A full propellant tank, about 53 kg, stands on four slender struts 436 mm high. When launch shakes it sideways at 4 g, the struts would bend. Tie two opposite lugs of the tank to the walls beside them.

Take the wall's face and the lug's top face as datums; they are square to each other. The lug is 40 mm wide and 6.35 thick. Its 5.5 mm hole lies 52.5 mm from the wall, over an M5 thread in the strut's end. The wall is a 25 mm honeycomb panel that can take screws from its far side, wherever you want them. The tank's lagging bulges to within 70 mm of the wall.

Each tie carries about 1.04 kN toward or away from the wall, or as much along it, since the other two lugs only stand on their struts. Two a year.

Two faces at a right angle ask for an angle section. It is sawn from 6061-T6 angle, 63.5 mm a leg and 7.9 mm thick, then drilled and tapped in a jig. One leg lies on the lug and shares the screw that goes down into the strut. It reaches past the hole at 52.5 mm and stops about 7 mm short of the lagging.

The other leg stands against the wall. Two M5 threads in it, 70 mm apart and 30 mm above the lug, take screws from the wall's far side, so no nut has to be held beside the tank.

The pull acts about 26 mm below those screws. 1.04 kN x 26 mm = 27 N·m, and over a length of 100 mm less the two holes that bends the leg with about 29 MPa. A shake along the wall is the harder case: 1.04 kN x 52.5 mm = 55 N·m prises one end of the leg off the wall. The screw near that end, 85 mm from the other end, holds it with 0.64 kN, and 0.64 kN x 26 mm on half the length, less one hole, bends the leg with about 35 MPa. 6061-T6 yields at about 240 MPa. The length also spreads the screws in the thin-skinned wall.

CAD program (build123d, mm):

```python
"""Tank stay."""

from functools import cache
from build123d import *

PANEL = 25
WALL_Y = 330
CLEAT_WALL = 7.938
CLEAR = {2.5: 2.9, 3: 3.4, 4: 4.5, 5: 5.5, 6: 6.6, 10: 11}
TANK_BOLT_D = 530
STAY, STAY_LENGTH, STAY_BOLTS = 63.5, 100, (30, 70)  # the wall's screws: above the lug, and apart


def frame(origin, z, x=None):
    return Location(Plane(origin=origin, x_dir=x, z_dir=z))


def outline(points, plane=Plane.XY):
    """A closed sketch; a third number rounds that corner."""
    with BuildSketch(plane) as sketch:
        Polygon(*[p[:2] for p in points], align=None)
        for x, y, radius in (p for p in points if len(p) > 2):
            fillet(sketch.vertices().sort_by_distance((x, y, 0))[0], radius)
    return sketch.sketch


def angle_section(leg):
    return outline([(0, 0), (leg, 0), (leg, CLEAT_WALL), (CLEAT_WALL, CLEAT_WALL), (CLEAT_WALL, leg), (0, leg)])


STAY_HOLE = frame((WALL_Y - PANEL / 2 - TANK_BOLT_D / 2, CLEAT_WALL, 0), (0, 1, 0))
STAY_THREADS = [frame((0, STAY_BOLTS[0], side * STAY_BOLTS[1] / 2), (-1, 0, 0)) for side in (-1, 1)]


@cache
def make_tank_stay():
    """Ties a lug of the tank to a shear wall, so that the struts are not bent at launch."""
    with BuildPart() as stay:
        extrude(angle_section(STAY), STAY_LENGTH / 2, both=True)
        with Locations(STAY_HOLE):
            Hole(CLEAR[5] / 2, CLEAT_WALL)
        with Locations(*STAY_THREADS):
            Hole(2.5, CLEAT_WALL)
    return stay.part


result = make_tank_stay()
```
